To keep a reach truck from tipping over its front wheels, at least 28 kg of dead weight must go into the pocket between its steered drive unit and the bulkhead behind it. With y from the truck's middle line and z from the floor, the bulkhead's flat steel face spans z 73 to 395, where the deck begins. The drive unit turns about a vertical axis at y = 110, 244 mm in front of that face, and sweeps a radius of 173 mm. A safety scanner fills the space up to y = 52, and another weight begins at y = 310; the place is dry but gets floor dust, and 200 trucks are built a year.

Only mass counts here, so the cheapest dense thing wins: a slab of S235, flame-cut from plate and welded to the bulkhead.

The drive unit's sweep leaves 244 - 173 = 71 mm in front of the bulkhead. A standard 60 mm plate uses most of it and keeps about 10 mm clear.

Sideways the slab runs from y = 65 to 285, 13 mm from the scanner and 25 mm from the next weight. In height it runs from z = 81 to 387. The 8 mm left at each end give room for weld fillets, below along its own edge and above between bulkhead and deck.

That makes 220 × 306 × 60 mm, or 31.7 kg, over the 28 asked for. The corners have a 10 mm radius. It needs no holes, since nothing has to come off again. Only the edges of the free face are ground, as the others lie against the bulkhead.

The part in build123d (millimetres):

```python
"""Cross ballast. On the bulkhead, behind the drive unit.

Drawn lying down: x is the truck's y, y is the height over the floor, and z runs from the free face (0) to the bulkhead (60).
"""

from build123d import *

CLEARANCE = 73  # floor to the bulkhead's lower edge
DECK_TOP, DECK_T = 420, 25
DECK_Z = DECK_TOP - DECK_T
CROSS_BALLAST = (65, 285, 60)


def area(x0, y0, x1, y1, r=0, mode=Mode.ADD):
    with Locations(((x0 + x1) / 2, (y0 + y1) / 2)):
        if r:
            RectangleRounded(abs(x1 - x0), abs(y1 - y0), r, mode=mode)
        else:
            Rectangle(abs(x1 - x0), abs(y1 - y0), mode=mode)


y0, y1, t = CROSS_BALLAST
with BuildPart() as slab:
    with BuildSketch():
        area(y0, CLEARANCE + 8, y1, DECK_Z - 8, r=10)
    extrude(amount=t)

result = slab.part
```
